- Holds a gas sensor board tilted over the front edge of a plug-in controller module, so that it samples air from ahead and above.
- Datum: the module's front edge, on its top face, midway along its row of pins; y to the rear, z up. Sizes in mm.
- Sensor board: 12.7 wide, 15.5 long, 0.7 g. Its back leans 13°, rising to the rear: 1.7 above the module at y 0, and 2.8 at the board's rear edge, y 5.05. The rest hangs out in front. Two open mounting holes, 2.2 across, go through it at x ±3.8, y 2.7, and take some of the face for glue.
- Module pins stand 1.0 high at y 1.4, the nearest at x ±3.8, with solder 1.9 across. They are live.
- Load: 0.07 N at 10 g.
- Dry rooms; 20 a year.

The load is tiny, so the shape only has to set the angle, keep off the live pins, and offer enough face for glue. PA12 insulates, and powder printing makes such a small odd block without a tool.

The block is 10 mm wide and 7.25 mm long. Its top slopes at 13° over 5.25 mm, just past the board's edge, from 1.7 to 2.9 mm high. Behind that it falls away to 1 mm, which adds foot length against the overhanging weight.

Both front corners are notched, 2.3 mm wide and 2.8 mm long, to clear the solder round the pins. A tongue 5.4 mm wide is left between them and reaches the module's front edge. About 35 mm² stays for the glue under the board, ample for 0.07 N. The cost is that a glued board doesn't peel off for a change.

The model, in CadQuery:

```python
"""Sensor wedge."""

import math
import cadquery as cq

PLATE_TOP = 39.6
PITCH = 2.54
TAPE_T, CUSHION_T = 1, 3
CELL_H = 6
CELL_Z = PLATE_TOP + TAPE_T
CARRIER_T = 1
CARRIER_Z = CELL_Z + CELL_H + CUSHION_T
CARRIER_TOP = CARRIER_Z + CARRIER_T
SOCKET_H = 8.5
HEADER_H = 2.5
MODULE_W = 18
MODULE_T = 0.8
MODULE_YS = (-24.5, -24.5 + 18 * PITCH)
MODULE_Z = CARRIER_TOP + SOCKET_H + HEADER_H
MODULE_TOP = MODULE_Z + MODULE_T
SENSOR_L = 15.5
TOP_SENSOR_Y, TOP_SENSOR_Z, TOP_SENSOR_TILT, WEDGE_W = -36, 63.5, 13, 10

front, rear = MODULE_YS[0] - MODULE_W / 2, TOP_SENSOR_Y + SENSOR_L / 2
height = lambda y: TOP_SENSOR_Z + (y - TOP_SENSOR_Y) * math.tan(math.radians(TOP_SENSOR_TILT)) - MODULE_TOP

part = (
    cq.Workplane("YZ")
    .polyline([(0, 0), (rear - front + 2, 0), (rear - front + 2, 1), (rear - front, height(rear)), (0, height(front))])
    .close()
    .extrude(WEDGE_W / 2, both=True)
)
# clears the header's pins
part = part.cut(cq.Workplane("XY").pushPoints([(-WEDGE_W / 2, 0), (WEDGE_W / 2, 0)]).box(4.6, 5.6, 10))

result = part
```
